Two people carry a 14 kg paddy robot by ropes. This fitting holds the right-hand end of the front rope on the frame rail.

Datum: centre of the rail's top face, level with the rope; x aft, y outboard, z up. We need 50 a year.
- The rail is 20 mm wide, with a 6 mm slot for M5 slot nuts along its middle.
- The 11 mm rope comes down at x 0, y -26 and ends in a stopper knot 24 mm across and 22 high.
- The deck lies at z -20.
- The rope pulls 120 N, straight up or 45 degrees inboard.
- A mooring line of up to 5 mm must also tie on.
- Another fitting ends at x -15, and a wheel turns at y 20.
- Mud, water and sun.

The knot decides the shape: the rope drops through a ledge and the knot bears on its underside, so no clamp or splice is needed. The ledge starts 8 mm above the rail. That leaves 28 mm over the deck for a 22 mm knot.

The ledge is 28 mm wide and 14 thick. A pull of 120 N acts 16 mm from its root: 1.9 N m on a section modulus of 915 mm³ is about 2 MPa. Printed solid in ASA on its foot, it bends along the layers instead of peeling them apart. ASA also stands sun.

The rope hole is 12 mm with a 2 mm lead at the top, to spare the rope. Two M5 screws, 36 mm apart, hold the foot to the rail and stop it turning. Their heads sink into 10.5 mm wells. Behind them a small eye with a 6 mm hole takes the mooring line. The whole fitting stays within the rail's width on the wheel's side.

CAD program (build123d, mm):

```python
"""Right rope anchor. The rope goes down through the ledge and ends in a stopper knot; the small eye takes a mooring line."""

from build123d import *

UP = (0, 0, 1)
DOWN = (0, 0, -1)
CUT = Mode.SUBTRACT
CLEAR = {2.2: 2.6, 2.9: 3.3, 3: 3.4, 4: 4.5, 4.2: 4.6, 5: 5.5, 6: 6.6}  # clearance holes
BOLT_WELL = 10.5
RAIL_Y = 260
SLOT_REACH = 5.6  # how far a screw goes into a slot: through its nut, and 0.5 short of the floor
SEAT = 10 - SLOT_REACH  # what a fitting's M5 x 10 screw clamps
ANCHOR_SCREWS = (0, 36)
ROPE_D = 11
ANCHOR_H = 22
ANCHOR_EYE = (52, 22, 8, 7)  # its centre, radius and width
KNOT_Y = 234
LEDGE_Z = 8


def facing(point, way, x=None):
    return Location(Plane(origin=point, z_dir=way, x_dir=x))


def boss(point, way, d, length, mode=Mode.ADD):
    with Locations(facing(point, way)):
        Cylinder(d / 2, length, align=(Align.CENTER, Align.CENTER, Align.MIN), mode=mode)


def bore(point, way, d, depth, lead=0):
    boss(point, way, d, depth, CUT)
    if lead:
        with Locations(facing(point, way)):
            Cone(d / 2 + lead, d / 2, lead, align=(Align.CENTER, Align.CENTER, Align.MIN), mode=CUT)


def block(xs, ys, zs, mode=Mode.ADD):
    with Locations((min(xs), min(ys), min(zs))):
        Box(*(abs(b - a) for a, b in (xs, ys, zs)), align=Align.MIN, mode=mode)


def outline(points, radius=0, plane=Plane.XY):
    with BuildSketch(plane) as sketch:
        with BuildLine():
            Polyline(points, close=True)
        make_face()
        if radius:
            fillet(sketch.vertices(), radius)
    return sketch.sketch


def side_prism(points, y0, y1, radius=0, mode=Mode.ADD):
    """A side view (x, z), extruded from y0 to y1."""
    extrude(outline(points, radius, Plane.XZ.offset(-y0)), y1 - y0, dir=(0, 1, 0), mode=mode)


def screw_seat(x, y=0):
    bore((x, y, -1), UP, CLEAR[5], SEAT + 1)
    bore((x, y, SEAT), UP, BOLT_WELL, 80)


reach, (x, z, r, width) = RAIL_Y - KNOT_Y, ANCHOR_EYE
with BuildPart() as anchor:
    side_prism([(-14, 0), (62, 0), (62, 8), (33, 8), (14, ANCHOR_H), (-14, ANCHOR_H)], -10, 10)
    block((x - r, x + r), (10 - width, 10), (0, z))
    boss((x, 10, z), (0, -1, 0), 2 * r, width)
    bore((x, 10, z), (0, -1, 0), 6, width)
    block((-14, 14), (-reach, 0), (LEDGE_Z, ANCHOR_H))
    boss((0, -reach, LEDGE_Z), UP, 28, ANCHOR_H - LEDGE_Z)
    bore((0, -reach, ANCHOR_H), DOWN, ROPE_D + 1, ANCHOR_H - LEDGE_Z, 2)
    for x in ANCHOR_SCREWS:
        screw_seat(x)

result = anchor.part
```
